Emergency stop buttons on a mobile robot must be easy to hit, but passing goods must not catch them. Each sits in a recess behind the robot's cover.

Requirements:
- The cover is 2 mm steel sheet with an opening of 80 x 48 mm. Datum: the opening's centre and the cover's back.
- The button is a 22 mm type to IEC 60947-5-1, on the centre. Its head is 32 mm wide and reaches 28 mm above its mounting face.
- The head must not stand out beyond the cover's outer face.
- The recess must fit within 90 x 56 mm behind the cover.
- It must withstand a hard slap of the hand.
- Visible from outside, in a dry warehouse.
- 800 a year.

The head is 28 mm high and the cover 2 mm thick, so the mounting face must lie 26 mm behind the cover's back. The button then ends flush with the outer face.

Drawing a box this deep would need a press tool. At 800 a year I cut a cross from 1.5 mm DC01 by laser and fold up its four walls. The steel can be welded to the cover's back and painted with it.

The inside is 80 x 48 mm, the same as the opening, so no ledge shows. That leaves 8 mm above and below the head and 24 mm at its sides for fingers. Outside it measures 83 x 51 mm.

Each wall stops 1.5 mm short of the inner corner, so that neighbouring bends do not run into each other. The button's hole is 22.4 mm.

The part in CadQuery (millimetres):

```python
"""Stop cup. The inside of its floor is on z = 0."""

import cadquery as cq

CUP = (80, 48)
CUP_DEPTH = 26
CUP_T = 1.5
STOP_HOLE = 22.4  # IEC 60947-5-1, 22 mm button


def channel(across, wide, depth, t):
    """A sheet bent twice with inside radius t: floor under z = 0, legs up at both ends of x."""
    inside = (
        cq.Workplane("XY")
        .box(across, wide, depth, centered=(True, True, False))
        .edges("|Y and <Z")
        .fillet(t)
    )
    return (
        cq.Workplane("XY", origin=(0, 0, -t))
        .box(across + 2 * t, wide, depth + t, centered=(True, True, False))
        .edges("|Y and <Z")
        .fillet(2 * t)
        .cut(inside)
    )


ends = channel(CUP[0], CUP[1] - 2 * CUP_T, CUP_DEPTH, CUP_T)
sides = channel(CUP[1], CUP[0] - 2 * CUP_T, CUP_DEPTH, CUP_T).rotate((0, 0, 0), (0, 0, 1), 90)
bore = cq.Workplane("XY", origin=(0, 0, -CUP_T)).circle(STOP_HOLE / 2).extrude(CUP_T)

result = ends.union(sides).cut(bore)
```
